Through an opening in the top of a robot's shoulder, fitters reach the screws of the joint below. The opening needs a lid.

- The casting has a flat recess of 99 × 85 mm with 14.5 mm corners, between 1.6 and 3 mm deep; it is shallowest toward the corners of one end, where the casting curves away.
- In it is an opening of 80 × 68 mm with 30 mm corners.
- M4 threads stand at ±40 and ±33 mm from the recess's centre.
- Lifting eyebolts screw in beside the recess, so hooks and slings may knock the lid.
- It comes off for service only, and must match a white painted arm.
- Dry indoor rooms.
- Quantity: 1,000 a year.

The lid may be knocked by lifting gear but has very little depth. Steel sheet S235, 2 mm thick, resists dents and lies within the recess or about level with its rim, except toward the corners of the shallow end, where it stands up to 0.4 mm above it. Laser cutting needs no tool, and white paint matches the arm.

The outline is 98 × 84 mm with 14 mm corners, which leaves 0.5 mm all round in the recess for paint and for the casting's machining. It overlaps the opening by 9 mm at the ends and 8 mm at the sides. Four 4.5 mm holes sit over the threads, in the corners where the opening's large radii leave the widest land. The lid is flat and symmetrical, so it can go on either way round.

The part in build123d (millimetres):

```python
"""Shoulder hatch."""

import math
from build123d import *

def point(axis, place, level):
    """The point at a level along an axis; place holds the other two coordinates."""
    u, v = place
    return {"x": (level, u, v), "y": (u, level, v), "z": (u, v, level)}[axis]


def facing(axis, place, level, way=1, spin=0):
    """A frame at that point whose z runs along the axis, or against it; spin turns its x from the first coordinate of place toward the second."""
    return Plane(point(axis, place, level), x_dir=point(axis, polar(1, spin), 0), z_dir=point(axis, (0, 0), way)).location


def polar(radius, angle, centre=(0, 0)):
    return centre[0] + radius * math.cos(math.radians(angle)), centre[1] + radius * math.sin(math.radians(angle))


def grid(us, vs, centre=(0, 0), angle=0):
    return [polar(v, angle + 90, polar(u, angle, centre)) for u in us for v in vs]


def both(value):
    return -value, value


PITCH = {2: 0.4, 3: 0.5, 4: 0.7, 5: 0.8, 6: 1, 8: 1.25, 16: 1.5}
CLEAR = {2: 2.4, 3: 3.4, 4: 4.5, 5: 5.5, 6: 6.6}
TAP_RUNOUT = 3  # pitches of drilled hole under a thread
REAM_STOCK = 0.1
LEAD_IN = 0.5
DOWEL_RUN = 0.2  # how far a dowel can move each way along its slot
THIN = 2
HATCH = (98, 84, 14)
HATCH_SCREWS = grid(both(40), both(33))


def slot_outline(d):
    with BuildSketch(mode=Mode.PRIVATE) as slot:
        SlotCenterToCenter(2 * DOWEL_RUN, d)
    return slot.face()


def machined(cuts, frame=Location()):
    """Takes the holes, slots, bores and seats of a list out of the part."""
    for cut in cuts:
        r, depth = cut.d / 2, abs(cut.to - cut.start)
        section = [(r, 0), (r, depth)]
        if cut.kind == "tap":
            core = r - PITCH[cut.d] / 2
            section += [(core, depth), (core, depth + TAP_RUNOUT * PITCH[cut.d])]
        elif cut.kind == "seat":
            section = [(r + LEAD_IN, 0), (r, LEAD_IN), (r, depth)]
        elif cut.kind == "ream":
            section += [(r - REAM_STOCK, depth), (r - REAM_STOCK, depth + 1)]
        outline = Wire.make_polygon([(x, 0, z) for x, z in [(0, 0), *section, (0, section[-1][1])]])
        tool = Solid.extrude(slot_outline(cut.d), (0, 0, depth)) if cut.kind == "slot" else Solid.revolve(Face(outline), 360, Axis.Z)
        add([frame * facing(cut.axis, p, cut.start, cut.to - cut.start, cut.angle) * tool for p in cut.places], mode=Mode.SUBTRACT, clean=False)


def shoulder_hatch_blank():
    with BuildSketch() as blank:
        RectangleRounded(*HATCH)
        with Locations(HATCH_SCREWS):
            Circle(CLEAR[4] / 2, mode=Mode.SUBTRACT)
    return blank.sketch


blank = shoulder_hatch_blank()
thickness = THIN
cuts = ()

with BuildPart() as flat:
    extrude(blank, thickness, dir=(0, 0, 1))
    machined(cuts)

result = flat.part
```
